This cup holds the wearer's stump inside the forearm shell of an arm prosthesis. Measure from the outer face of its closed end, along the arm toward the elbow.

The stump wears a 2 mm liner, oval, about 91 by 81 mm outside at 89 mm with its long axis toward the thumb, narrowing by 0.21 mm per mm toward the end. A shuttle lock, 30 mm across with a 10 mm spigot, sits outside the closed end on two M3 screws 20 mm apart. Its release button points 120° from the palm side, round past the thumb side, and square to the line of the screws. Four radial M3 screws hold the cup to shell pads of radius 58.5 mm at 37 mm, at ±55.5° and ±124.5° from the palm side. The shell's mouth is at 70 mm, 65 mm in inner radius. Three 11 mm electrodes with M3 studs sit at 28 and 46 mm on the palm side and 30 mm on the thumb side.

A 50 N push acts across the arm, 220 mm ahead of the datum. Keep the elbow's crease free beyond 80 mm. 40 a year, each for another wearer.

Every wearer needs another shape, so I print it: solid ABS, upright on its closed end, with support under the rounded end, the webs and the brim, which hangs 19 to 24 mm out. The wall is 2.1 mm at the closed end, 2.0 mm on the palm side and back and 2.2 mm on the other two sides, and follows the liner's oval, which also stops the arm turning on the stump.

The push gives 50 × 257 = 12,850 N mm at the screws. Screws in one plane hold that poorly, so I close the shell's mouth with a 1.2 mm brim of 64.8 mm radius, 0.2 mm clear of it. It bears 32 mm behind the screws, with at most 12,850/32 = 400 N. Webs 8 mm thick reach out to the four screws, and 2.4 mm ribs run from them back to the brim. The webs end at 58.35 mm, 0.15 mm clear of each pad: at 58.5 mm, the pads' own radius, the printed cup would have no play to slide in.

The rim is cut at 15°: the cup ends about 78 mm from the closed end at the elbow's crease and about 101 mm behind the elbow. Each electrode has a sunk seat inside and a flat boss outside for its nut. The lock's screw heads are countersunk inside the floor.

The model, in build123d:

```python
"""Socket. Takes the stump in its liner, whose pin locks in the floor; four webs reach out to the shell, and their ribs lead its bending into the brim. Each is fitted to a scan of its wearer; this one is a plain oval. The closed end's outer face lies at x = -150 and the elbow toward -x; y points toward the thumb, z out of the palm."""

import math
from build123d import *

SLIP = 0.15  # a side, between printed faces that locate
M3_CLEAR = 3.4
M3_HEAD = 6.7
M3_INSERT = (4, 5)
FLARE = [(-192, 63.5), (-205, 66.2), (-213, 67.2), (-220, 66.8)]
ELBOW_X = FLARE[-1][0]
SOCKET_SCREW_X, SOCKET_SCREW_ANGLES, SOCKET_PAD_R = -187, (55.5, -55.5, 124.5, -124.5), 58.5 - SLIP  # the last: where the webs end, clear of the shell's pads at 58.5
SOCKET_FLOOR, SOCKET_WALL, BRIM = -150, 2.1, (64.8, 1.2)  # the brim closes the shell and bears in its mouth: radius, thickness
WEB_T, WEB_RIB = 8, 2.4  # round each screw; the rib from there back to the brim
CUP_R, CUP_SLOPE, CUP_CORNER, CUP_END = 35.7, 0.106, 21, -256  # outside: mean radius at the floor, its growth, the rounding there; how far it runs before it is trimmed
OVAL = 0.06  # this much wider and flatter than round, so that it can't turn on the stump
TRIM = Pos(-239, 0, 0) * Rot(0, 15, 0)  # its rim: short in front of the elbow, long behind it
LOCK_PILOT = 10
LOCK_SCREW_Y = 10
LOCK_ANGLE = 120
ELECTRODES = [(-178, 0), (-196, 0), (-180, 90)]  # two over the flexors, one for reference
ELECTRODE, ELECTRODE_SUNK = (11, 2, 8), 1.1  # dome across and high, stud; its seat in the cup's wall
ELECTRODE_SEAT = 1.2  # its flat boss stands this far out of the cup
BELOW = (Align.CENTER, Align.CENTER, Align.MAX)


def outline(points):
    """A sketch inside these corners, whichever way round they run."""
    area = sum(a[0] * b[1] - a[1] * b[0] for a, b in zip(points, [*points[1:], points[0]]))
    with BuildSketch() as sketch:
        Polygon(*(points if area > 0 else points[::-1]), align=None)
    return sketch.sketch


def bore(diameter, depth, lead=0.0, over=0.5):
    """A hole from z = 0 downward, with a chamfer at its mouth, which is clear this far above."""
    r = diameter / 2
    mouth = [(0, over), (r + lead, over), (r + lead, 0), (r, -lead)] if lead else [(0, 0), (r, 0)]
    return Solid.revolve(Face(Wire.make_polygon([(x, 0, z) for x, z in [*mouth, (r, -depth), (0, -depth)]])), 360, Axis.Z)


LOCK_FRAME = Rot(-LOCK_ANGLE, 0, 0) * Location(Plane((SOCKET_FLOOR, 0, 0), x_dir=(0, 0, 1), z_dir=(1, 0, 0)))  # x toward its button


def cup_radius(x):
    return CUP_R + CUP_SLOPE * (SOCKET_FLOOR - x)


def cup(inset, past=0.0):
    """All that lies within the cup's wall, this far inside its outer face, and this far past its rim."""
    floor = SOCKET_FLOOR - inset
    with BuildSketch() as side:
        add(outline([(floor, 0), (floor, cup_radius(floor) - inset), (CUP_END, cup_radius(CUP_END) - inset), (CUP_END, 0)]))
        fillet(side.vertices().group_by(Axis.X)[-1].sort_by(Axis.Y)[-1], CUP_CORNER - inset)
    oval = Matrix([[1, 0, 0, 0], [0, 1 + OVAL, 0, 0], [0, 0, 1 - OVAL, 0]])
    with BuildPart() as part:
        add(Solid.revolve(side.face(), 360, Axis.X).rotate(Axis.X, 200).transform_geometry(oval))
        split(bisect_by=Plane(TRIM * Location(Plane.YZ)).offset(-past))
    return part.part


def on_cup(x, angle):
    """A place on the cup's long side, on one of the oval's axes: z out of it and x toward the wrist."""
    return Rot(-angle, 0, 0) * Pos(x, 0, cup_radius(x) * (1 - OVAL * math.cos(math.radians(2 * angle)))) * Rot(0, math.degrees(math.atan(CUP_SLOPE)), 0)


LOCK_SEATS = [LOCK_FRAME * Pos(0, side * LOCK_SCREW_Y, 0.15 - SOCKET_WALL) * Rot(180, 0, 0) for side in (-1, 1)]

with BuildPart() as socket:
    add(cup(0))
    with BuildSketch(Plane.YZ.offset(ELBOW_X)):
        Circle(BRIM[0])
    extrude(amount=BRIM[1])
    for angle in SOCKET_SCREW_ANGLES:
        web = outline([(SOCKET_SCREW_X + 18, 33), (SOCKET_SCREW_X + 4.5, SOCKET_PAD_R), (SOCKET_SCREW_X - 4.5, SOCKET_PAD_R), (SOCKET_SCREW_X - 4.5, 33)])
        rib = outline([(SOCKET_SCREW_X, 33), (SOCKET_SCREW_X, SOCKET_PAD_R - 1), (ELBOW_X + BRIM[1] / 2, SOCKET_PAD_R - 1), (ELBOW_X + BRIM[1] / 2, 33)])
        for shape, thick in ((web, WEB_T), (rib, WEB_RIB)):
            extrude(Rot(-angle, 0, 0) * (Plane.XZ * shape), amount=thick / 2, both=True)
    with Locations(*[on_cup(*place) * Pos(0, 0, ELECTRODE_SEAT) for place in ELECTRODES]):
        Cone(8, 5.5, 3, align=BELOW)
    add(cup(SOCKET_WALL, past=1), mode=Mode.SUBTRACT)
    with Locations(*[on_cup(*place) * Pos(0, 0, ELECTRODE_SUNK - SOCKET_WALL) for place in ELECTRODES]):
        Cylinder(ELECTRODE[0] / 2 + 0.3, 3, align=BELOW, mode=Mode.SUBTRACT)
        Cylinder(M3_CLEAR / 2, 12, mode=Mode.SUBTRACT)
    with Locations(*[Rot(-angle, 0, 0) * Pos(SOCKET_SCREW_X, 0, SOCKET_PAD_R) for angle in SOCKET_SCREW_ANGLES]):
        add(bore(M3_INSERT[0], M3_INSERT[1] + 2, 0.2), mode=Mode.SUBTRACT)
    with Locations(LOCK_FRAME):
        add(bore(LOCK_PILOT + 2 * SLIP, 2 * SOCKET_WALL, 0.3), mode=Mode.SUBTRACT)
    with Locations(*LOCK_SEATS):
        add(bore(M3_CLEAR, SOCKET_WALL, (M3_HEAD - M3_CLEAR) / 2), mode=Mode.SUBTRACT)

result = socket.part
```
